Ankle body of a prosthetic foot: it joins the leg to a toe spring and holds a vacuum pump. Datum: where the leg's axis meets the spring's flat top. X runs along that face to the heel, Z square up.

- Leg adapter: M20 x 1 boss, 14.5 mm long, with a nib 11.8 x 1.5 mm under it, on a 0.5 mm shim. Its axis leans 15° to the heel, shoulder 35.5 mm up it, amid a dome of 25 mm radius.
- Spring: M6 bolts at X 20, Y 0 and X 34, Y ±8.5, with collars 9.5 x 2.2 mm.
- Pump: bladder on X -30, rim 33.3 mm across at Z 20.4, stroke 9.5 mm. Lid on Z 27, M2.5 screws at X -43 and -17, Y ±14.3. Lever 20.5 mm wide on a 4 mm pin at X -41, Z 10. Spring cups, 6.4 mm, at X -51.5, Y ±6.5.

Each step puts 1200 N on the spring 99 mm ahead of the leg's axis, and must bend it up 4 mm at X -47.5. Sweat and grit. 800 a year.

The leg connection sees 1200 × 0.099 = 119 N m, so the adapter's thread needs a high preload and strong metal round it. I mill the body from 7075-T6 and anodise it against sweat. At 800 a year a casting tool doesn't pay, and cast metal would hold the thread less well.

The underside is flat under the bolts. From X 8 it sweeps up at 400 mm radius, and from X -36 at 80 mm. The spring rolls onto that curve, which gives it its lift and then stops it.

The pump is a 28 mm bore from above, with a groove at its rim for the bladder's bead. A slot 20.7 mm wide through the floor lets the lever reach the spring. The lever's pin enters through a tapped near wall and ends in a blind reamed hole, so the far side stays closed. Behind the dome the body narrows to 26.4 mm on a 4.2 mm flange, which saves mass. A 6 mm drain lets trapped air and threadlocker out from under the boss.

The part in CadQuery (millimetres):

```python
"""Housing."""

from math import asin, cos, radians, sin, sqrt, tan
import cadquery as cq

slope = 15
width = 38
nose_x, nose_corner_r = -56.3, 7
taper_x, taper_r = -26, 95
tail_x, tail_corner_r = 40.5, 13
sweep_x, sweep_r, nose_sweep_x, nose_sweep_r = 8, 400, -36, 80
seam_z, seat_x = 27, -12
edge_break, lead_in = 0.25, 0.3  # the seam's edges; the mouth of each bore
flange_z, flange_fillet = 4.2, 1.5
waist_x0, waist_x1 = 7, 29
rib_width, rib_x, rib_corner_r = 26.4, 39, 4.5
blend_r, underside_r = 0.8, 0.5  # round the hump and the flange; round the face that lies on the toe spring
step_top, step_foot, step_end, step_r = (26, 24), (29.5, 16.3), (42, 9.8), 4
dome_z, dome_r, dome_flat_r = 35.5, 25, 10.5  # dome of the modular pyramid adapter
skirt_drop, skirt_angle, skirt_fillet = 7.6, 15, 5
boss_d = 20
boss_pitch = 1
boss_thread = 12
boss_len = 14.5
shim_bore = 12
shim_t = 0.5
nib_play = 0.2
nib_room_depth = 3
drain_d, drain_offset = 6, 2.5  # lets air and threadlocker out from under the boss
boss_thread_depth, boss_floor = boss_thread + 1.5 * boss_pitch, boss_len + shim_t
bolt_d = 6
bolt_len = 20
bolt_pitch = 1
front_bolt_x, rear_bolt_x, bolt_y = 20, 34, 8.5
bolts = [(front_bolt_x, 0), (rear_bolt_x, -bolt_y), (rear_bolt_x, bolt_y)]
anvil_t = 4
sunk_depth = 0.1
collar_d = 9.5
collar_seat = 2.2
toe_t = 4.2
pivot = (-41, 10)
link_pin = (-30, 15)
pivot_d = 4
rocker_width = 19
bush_flange_t = 0.75
pivot_head_d = 5
pivot_head_y = -17.2
pivot_tip_y = 15.5
pivot_mouth = 0.25
pump_x = link_pin[0]
bore_d, bore_floor_z, bore_lead_in = 28, 7, 0.4
recess_d, shelf_z, groove_w, groove_z = 34, 20.4, 2, 19
slot_width, slot_x0, slot_x1, slot_z, slot_r = rocker_width + 2 * bush_flange_t + 0.2, -54.5, -23, 15.9, 2.7
guide_x, guide_y = -51.5, 6.5
guides = [(guide_x, -guide_y), (guide_x, guide_y)]
guide_bore = 6.5
ledge_z = 30.2
screw_d = 2.5
screw_pitch = 0.45
screw_len = 6
screw_well_depth = 1.5
screw_dx, screw_dy = 13, 14.3
cap_screws = [(pump_x + i * screw_dx, j * screw_dy) for i in (-1, 1) for j in (-1, 1)]


def on_pyramid(solid):
    """Move a solid from the origin to the top of the tilted dome."""
    return solid.translate((0, 0, dome_z)).rotate((0, 0, 0), (0, 1, 0), slope)


def drilled(d, depth, start=0):
    """Half section of a drilled hole from depth start on, with the 118 degree point."""
    return [(d / 2, -start), (d / 2, -depth), (0, -depth - d / 2 / tan(radians(59)))]


def turned(*corners):
    """The solid of a half section (r, z) about z."""
    return cq.Workplane("XZ").polyline(corners).close().revolve(360, (0, 0), (0, 1))


def tap_depth(reach, pitch):
    return round(reach + 1.5 * pitch + 0.1, 1)


def tapped(d, pitch, reach):
    """A blind tapped hole down from z = 0 for a screw that reaches so far."""
    depth = tap_depth(reach, pitch)
    return turned((0, 0), (d / 2, 0), (d / 2, -depth), *drilled(d - pitch, tap_depth(depth, pitch), depth))


def plan(height):
    """Outline of housing and cap, extruded to a height."""
    side = width / 2
    nose_y = side - taper_r + sqrt(taper_r**2 - (nose_x - taper_x) ** 2)
    return (
        cq.Workplane("XY")
        .moveTo(taper_x, -side)
        .lineTo(tail_x, -side)
        .lineTo(tail_x, side)
        .lineTo(taper_x, side)
        .radiusArc((nose_x, nose_y), -taper_r)
        .lineTo(nose_x, -nose_y)
        .radiusArc((taper_x, -side), -taper_r)
        .close()
        .extrude(height)
        .edges("|Z and <X")
        .fillet(nose_corner_r)
        .edges("|Z and >X")
        .fillet(tail_corner_r)
    )


def rib():
    """The body above the flange: two S-curves draw its sides in to the tail."""
    side, half = width / 2, rib_width / 2
    mid_x, mid_y = (waist_x0 + waist_x1) / 2, (side + half) / 2
    return (
        cq.Workplane("XY")
        .moveTo(seat_x, side)
        .lineTo(waist_x0, side)
        .tangentArcPoint((mid_x, mid_y), relative=False)
        .tangentArcPoint((waist_x1, half), relative=False)
        .lineTo(rib_x, half)
        .lineTo(rib_x, -half)
        .lineTo(waist_x1, -half)
        .tangentArcPoint((mid_x, -mid_y), relative=False)
        .tangentArcPoint((waist_x0, -side), relative=False)
        .lineTo(seat_x, -side)
        .close()
        .extrude(2 * dome_z)
        .edges("|Z and >X")
        .fillet(rib_corner_r)
    )


def dome():
    """Dome and skirt, from the dome's top down."""
    centre = -sqrt(dome_r**2 - dome_flat_r**2)
    foot, far = (sqrt(dome_r**2 - (centre + skirt_drop) ** 2), -skirt_drop), 80
    outline = (
        cq.Workplane("XY")
        .moveTo(dome_flat_r, 0)
        .radiusArc(foot, dome_r)
        .lineTo(far, foot[1] - (far - foot[0]) * tan(radians(skirt_angle)))
        .lineTo(far, -far)
        .lineTo(0, -far)
        .lineTo(0, 0)
        .close()
    )
    section = cq.Sketch().face(outline.val()).vertices(">>Y[-2]").fillet(skirt_fillet).reset()
    return on_pyramid(cq.Workplane("XZ").placeSketch(section).revolve(360, (0, 0), (0, 1)))


def step():
    """What is cut from the top of the tail."""
    return (
        cq.Workplane("XZ", origin=(0, width, 0))
        .polyline([step_top, step_foot, step_end, (step_end[0], step_top[1])])
        .close()
        .extrude(2 * width)
        .edges("|Y")
        .edges(">>X[1]")
        .fillet(step_r)
    )


def sweep():
    """What is cut from the underside: two arcs, from the flat to just past the nose."""
    turn = asin((sweep_x - nose_sweep_x) / sweep_r)
    nose_turn = asin(sin(turn) + (nose_sweep_x - nose_x + 1) / nose_sweep_r)
    nose_sweep_z = sweep_r * (1 - cos(turn))
    end_z = nose_sweep_z + nose_sweep_r * (cos(turn) - cos(nose_turn))
    return (
        cq.Workplane("XZ", origin=(0, width, 0))
        .moveTo(sweep_x, 0)
        .radiusArc((nose_sweep_x, nose_sweep_z), sweep_r)
        .radiusArc((nose_x - 1, end_z), nose_sweep_r)
        .lineTo(nose_x - 1, 0)
        .close()
        .extrude(2 * width)
    )


def hump():
    """The body behind the cap: dome, skirt and stepped tail, with a blend round its top."""
    return (
        rib()
        .intersect(dome())
        .cut(step())
        .faces()
        .filter(lambda f: abs(f.normalAt().z) < 1e-3)
        .edges()
        .filter(lambda e: abs(e.tangentAt(0.5).z) < 0.99 and e.Center().z > flange_z)
        .fillet(blend_r)
    )


bolt_reach = bolt_len + sunk_depth - anvil_t - toe_t
screw_seat_z = ledge_z - screw_well_depth
screw_reach = seam_z - screw_seat_z + screw_len


def housing_body():
    """Hump on its flange, nose, and the swept underside, with their edges blended."""
    rear = cq.Workplane("XY", origin=(seat_x, 0, 0)).box(2 * width, 4 * width, 4 * dome_z, centered=(False, True, True))
    nose = plan(seam_z).faces(">Z").edges().chamfer(edge_break).cut(rear)
    foot = cq.selectors.BoxSelector((waist_x0, -width / 2 - 1, flange_z - 0.1), (tail_x, width / 2 + 1, flange_z + 0.1))
    housing = (
        hump()
        .union(cq.Workplane("XY").box(4 * width, 2 * width, flange_z, centered=(True, True, False)))
        .edges(foot)
        .fillet(flange_fillet)
        .intersect(plan(2 * dome_z).intersect(rear))
        .union(nose)
        .cut(sweep())
    )
    housing = (
        housing.faces()
        .filter(lambda f: abs(f.normalAt().z) < 1e-3 and f.BoundingBox().zmin < flange_z / 2)
        .edges()
        .filter(lambda e: abs(e.tangentAt(0.5).z) < 0.9)
        .filter(lambda e: e.Center().x > waist_x0 and flange_z / 2 < e.Center().z < 2 * flange_z)
        .fillet(blend_r)
    )
    return (
        housing.faces()
        .filter(lambda f: f.normalAt().z < -0.9)
        .edges()
        .filter(lambda e: abs(e.Center().y) > 1 or not nose_x + 1 < e.Center().x < tail_x - 1)
        .fillet(underside_r)
    )


def make_housing():
    housing = housing_body()
    # Pump bore with the bladder's groove, rocker slot and guide bores
    lip_r, wall_r = recess_d / 2 - groove_w, recess_d / 2
    bore = turned(
        (0, bore_floor_z), (bore_d / 2, bore_floor_z), (bore_d / 2, shelf_z - bore_lead_in), (bore_d / 2 + bore_lead_in, shelf_z),
        (lip_r, shelf_z), (lip_r, groove_z), (wall_r, groove_z), (wall_r, seam_z - lead_in), (wall_r + lead_in, seam_z), (0, seam_z),
    )
    housing = housing.cut(bore.translate((pump_x, 0, 0)))
    slot = (
        cq.Workplane("XY", origin=((slot_x0 + slot_x1) / 2, 0, 0))
        .rect(slot_x1 - slot_x0, slot_width)
        .extrude(slot_z)
        .edges("|Z")
        .fillet(slot_r)
    )
    housing = housing.cut(slot)
    guide_r = guide_bore / 2
    guide = turned((0, 0), (guide_r, 0), (guide_r, seam_z - lead_in), (guide_r + lead_in, seam_z), (0, seam_z))
    for x, y in guides:
        housing = housing.cut(guide.translate((x, y, 0)))
    for x, y in cap_screws:
        housing = housing.cut(tapped(screw_d, screw_pitch, screw_reach).translate((x, y, seam_z)))
    # Pivot: tapped in the near wall, reamed and blind in the far one
    mouth = pivot_head_d / 2 + pivot_mouth
    pivot_hole = turned(
        (0, -width), (mouth, -width), (mouth, pivot_head_y - pivot_mouth), (pivot_head_d / 2, pivot_head_y), (pivot_head_d / 2, 0),
        (pivot_d / 2, 0), (pivot_d / 2, pivot_tip_y - 0.5), (pivot_d / 2 - 0.1, pivot_tip_y - 0.5), (pivot_d / 2 - 0.1, pivot_tip_y), (0, pivot_tip_y),
    )
    housing = housing.cut(pivot_hole.rotate((0, 0, 0), (1, 0, 0), -90).translate((pivot[0], 0, pivot[1])))
    # Bolt holes with seats for the sleeves
    bolt_hole = tapped(bolt_d, bolt_pitch, bolt_reach).rotate((0, 0, 0), (1, 0, 0), 180)
    collar_r = collar_d / 2
    seat = turned((0, 0), (collar_r + lead_in, 0), (collar_r, lead_in), (collar_r, collar_seat), (0, collar_seat))
    for x, y in bolts:
        housing = housing.cut(bolt_hole.translate((x, y, 0))).cut(seat.translate((x, y, 0)))
    housing = housing.cut(cq.Workplane("XY").pushPoints(bolts[1:]).circle(bolt_d / 2).extrude(seam_z))
    # The pyramid's thread and seat, and the drain below it
    depth, core, room = boss_thread_depth, (boss_d - boss_pitch) / 2, (shim_bore + nib_play) / 2
    boss = turned(
        (0, 1), (boss_d / 2, 1), (boss_d / 2, -depth), (core, -depth), (core, -boss_floor), (room, -boss_floor),
        (room, -boss_floor - nib_room_depth), (0, -boss_floor - nib_room_depth),
    )
    drain = cq.Workplane("XY").center(-drain_offset, 0).circle(drain_d / 2).extrude(-2 * dome_z)
    return housing.cut(on_pyramid(boss)).cut(on_pyramid(drain))


result = make_housing()
```
